This is the wheel of the first gear stage in a robot's base axis. It drives the hollow input of a reducer, and a fixed cable tube of 80 mm passes through it. Datum: the input's face, heights upward.

- Input: bore 100, six M6 threads on a 132 circle.
- Pinion: 29 teeth, module 3, 20°, at 175.5 mm centre distance, with teeth from 6 to 34 mm.
- Support bearing 110 × 140 × 16, its lower face at 34.
- Housing bore round the teeth: 284.
- Peak torque 137 N m, 980 rpm, both directions, in grease.
- Yearly need: 300.

Centre distance and pinion set the teeth: 2 × 175.5 / 3 − 29 = 88, which gives a tip diameter of 270 and 7 mm of room in the housing.

The wheel is turned and hobbed in one piece from 16MnCr5, then case hardened. The tooth force is only 137 / 0.132 = 1,040 N over a 24 mm face, so hardness is there for wear and lasting accuracy. The pinion's teeth reach 4 mm higher than these, so the wheel may sit a little high without narrowing the contact.

A 5 mm pilot centres the wheel in the input, and a boss of 146 seats it there. The six screws are sunk 8 mm into the web, which keeps their heads below the bearing. Above the teeth a short neck ends in the bearing seat, so both ends of the wheel are held. The 90 mm bore clears the tube by 5 all round. Pilot, bearing seat and teeth are ground after hardening, which warps a wheel of this size: at 980 rpm the teeth run at 13.5 m/s, too fast for flanks left as hardened.

The part in CadQuery (millimetres):

```python
"""Centre gear. Heights count from the sole of the robot's base: the input's face, the brief's datum, is z = 284."""

import math
import cadquery as cq

LEAD_IN = 0.5
SLIP, PRESS = 0.04, 0.02  # on diameter: off a locating spigot, on a pressed seat
CLEAR = {3: 3.4, 4: 4.5, 5: 5.5, 6: 6.6, 8: 9, 10: 11, 12: 13.5, 16: 17.5, 20: 22}
COUNTERBORE = {4: 8, 5: 10, 6: 11, 8: 15, 10: 18, 12: 20, 16: 26}

REDUCER_1_FLANGE = (20, 77)  # from, to: the link lies on the second face
BASE_H = 205
CARRIER_Z = BASE_H + REDUCER_1_FLANGE[1]
GEAR_1 = dict(module=3, teeth=88)
GEAR_1_Z, GEAR_1_PCD, GEAR_ROOM = (290, 314), 132, (284, 318)
BEARING_1 = (110, 140, 16)

BACKLASH = 0.04
tip_d = GEAR_1["module"] * (GEAR_1["teeth"] + 2)


def step(d, z0, z1, edges):
    """A turned step with a lead-in on the selected edges."""
    return cq.Workplane("XY", origin=(0, 0, z0)).circle(d / 2).extrude(z1 - z0).edges(edges).chamfer(LEAD_IN)


def tooth_gaps(module, teeth, z0, z1):
    """The gaps between involute teeth, 20 degrees, with a tooth on +x."""
    pitch, pressure = module * teeth / 2, math.radians(20)
    base, root, tip = pitch * math.cos(pressure), pitch - 1.25 * module, pitch + module + 0.3

    def involute(r):
        a = math.acos(min(base / r, 1))
        return math.tan(a) - a

    def half(r):
        return math.pi / (2 * teeth) + BACKLASH / (2 * pitch) - involute(pitch) + involute(r)

    def polar(r, a):
        return (r * math.cos(a), r * math.sin(a))

    form = root + 0.45 * module
    flank = [polar(root, half(form) - 0.36 * module / root), polar(root + 0.12 * module, half(form) - 0.13 * module / root)]
    flank += [polar(r, half(r)) for r in (form + (tip - form) * k / 5 for k in range(6))]
    lower = [(x, -y) for x, y in reversed(flank)]
    gap = (
        cq.Workplane("XY", origin=(0, 0, z0))
        .moveTo(*flank[0])
        .spline(flank[1:], includeCurrent=True)
        .lineTo(*lower[0])
        .spline(lower[1:], includeCurrent=True)
        .close()
        .extrude(z1 - z0)
        .val()
    )
    return cq.Compound.makeCompound(
        [gap.moved(cq.Location(cq.Vector(0, 0, 0), cq.Vector(0, 0, 1), 360 * (k + 0.5) / teeth)) for k in range(teeth)]
    )


piece = (
    step(100 - SLIP, CARRIER_Z - 3, CARRIER_Z + 2, "<Z")
    .union(step(146, CARRIER_Z + 2, GEAR_1_Z[0], "<Z"))
    .union(step(tip_d, *GEAR_1_Z, "%CIRCLE"))
    .union(step(117, GEAR_1_Z[1], GEAR_ROOM[1], ">Z"))
    .union(step(BEARING_1[0] + PRESS, GEAR_ROOM[1], GEAR_ROOM[1] + BEARING_1[2], ">Z"))
)

# bore
piece = (
    piece.copyWorkplane(cq.Workplane("XY", origin=(0, 0, GEAR_ROOM[1] + BEARING_1[2])))
    .hole(90)
    .edges("%CIRCLE")
    .edges(cq.selectors.RadiusNthSelector(0))
    .chamfer(LEAD_IN)
)

# teeth
piece = piece.cut(tooth_gaps(**GEAR_1, z0=GEAR_1_Z[0] - 0.5, z1=GEAR_1_Z[1] + 0.5))

# screw holes
result = (
    piece.copyWorkplane(cq.Workplane("XY", origin=(0, 0, GEAR_1_Z[1])))
    .polarArray(GEAR_1_PCD / 2, 0, 360, 6)
    .cboreHole(CLEAR[6], COUNTERBORE[6], 8)
)
```
